- Holds a gearmotor in line with a winch's spool shaft, around the coupling that joins them.
- Datum: spool axis and the winch plate's outer face; z toward the motor, y toward the wearer.
- Plate: M3 screws at x = ±18, y = ±17; two 3.2 mm locating holes at (±6, -20).
- Coupling: 30 mm across, from z = 2 to 30. Its set screws, at z = 7 and 25, face -y and must be reached after assembly.
- Gearhead: 36 mm across, pilot 22, four M3 on a 28 mm circle, shaft 20 long. At least 10 mm of shaft must sit in the coupling.
- Case: floor at y = 22, roof at y = -24.5.
- Load: 3.6 N m, where the coupling slips. The 450 g motor is also propped farther back.
- 50 a year; dry, warm from the motor.

Torque is the only real load, and it is small at the screws: 3.6 / (4 × 0.0248) = 36 N each on the plate, 64 N each at the gearhead. Printed PA12 is enough, and flange, tube and end wall come out as one piece.

The tube is 40 mm outside with a 2.6 mm wall, which leaves 2.4 mm round the coupling. At 38 mm long it puts 12 mm of the motor's shaft into the coupling and keeps a 4 mm end wall. The gearhead's pilot centres in a 22.2 mm hole.

A 12 × 29 mm window faces -y and reaches both set screws. It weakens the tube in twist. Taken as slit from end to end, the shear would be 3 × 3,600 / (105 × 2.6²) = 15 MPa; the flange and end wall, left whole, lower that.

Two 3 mm pegs have half the play of the screws in their 3.4 mm holes, 0.1 mm each way. They sit only 12 mm apart and 20 mm off the axis, though, so with pegs and screws in place the motor's axis can still shift 0.15 mm sideways. Tighten the flange's screws only with both shafts in the coupling, which lines them up.

The flange ends at y = 21.5, 0.5 mm short of the case's floor. Flush with the floor and printed 0.3 mm over size, it would hold the winch off it.

The part in CadQuery (millimetres):

```python
"""Motor bell."""

import math
import cadquery as cq

M3_HOLE = 3.4
SIDE_X = (-23, 66)
SIDE_Y = (-24, 22)
SIDE_R = 4
SIDE_SCREWS = [(-18, -17), (-18, 17), (60, -2), (60, 15)]
BELL_SCREWS = [(18, -17), (18, 17)]
BELL_PEGS = [(-6, -20), (6, -20)]
BELL_D = 40
BELL_WALL = 2.6
BELL_FLANGE_T = 4
FLOOR_GAP = 0.5  # keeps the printed flange off the case's floor
BELL_L = 38
PEG_HOLE = 3.2
MOTOR_BOSS = 22
MOTOR_PCD = 28


def polar(radius, angle, centre=(0, 0)):
    return (centre[0] + radius * math.cos(math.radians(angle)), centre[1] + radius * math.sin(math.radians(angle)))


MOTOR_SCREWS = [polar(MOTOR_PCD / 2, a) for a in range(45, 360, 90)]

flange = (
    cq.Workplane("XY", origin=(0, SIDE_Y[0], 0))
    .box(-2 * SIDE_X[0], SIDE_Y[1] - FLOOR_GAP - SIDE_Y[0], BELL_FLANGE_T, centered=(True, False, False))
    .edges("|Z")
    .fillet(SIDE_R)
)
flange_holes = (
    cq.Workplane("XY")
    .pushPoints(SIDE_SCREWS[:2] + BELL_SCREWS)
    .circle(M3_HOLE / 2)
    .extrude(BELL_FLANGE_T)
)
cavity = cq.Workplane("XY").circle(BELL_D / 2 - BELL_WALL).extrude(BELL_L - BELL_FLANGE_T)
boss_hole = cq.Workplane("XY").circle(MOTOR_BOSS / 2 + 0.1).extrude(BELL_L)
motor_holes = cq.Workplane("XY").pushPoints(MOTOR_SCREWS).circle(M3_HOLE / 2).extrude(BELL_L)
window = (
    cq.Workplane("XZ", origin=(0, 0, (BELL_L - 1) / 2))
    .rect(12, BELL_L - 2 * BELL_FLANGE_T - 1)  # reaches the coupling's screws
    .extrude(BELL_D)
    .edges("|Y")
    .fillet(2)
)
pegs = cq.Workplane("XY").pushPoints(BELL_PEGS).circle(PEG_HOLE / 2 - 0.1).extrude(-3)

bell = (
    flange.cut(flange_holes)
    .union(cq.Workplane("XY").circle(BELL_D / 2).extrude(BELL_L))
    .cut(cavity)
    .cut(boss_hole)
    .cut(motor_holes)
    .cut(window)
    .union(pegs)
)

result = bell
```
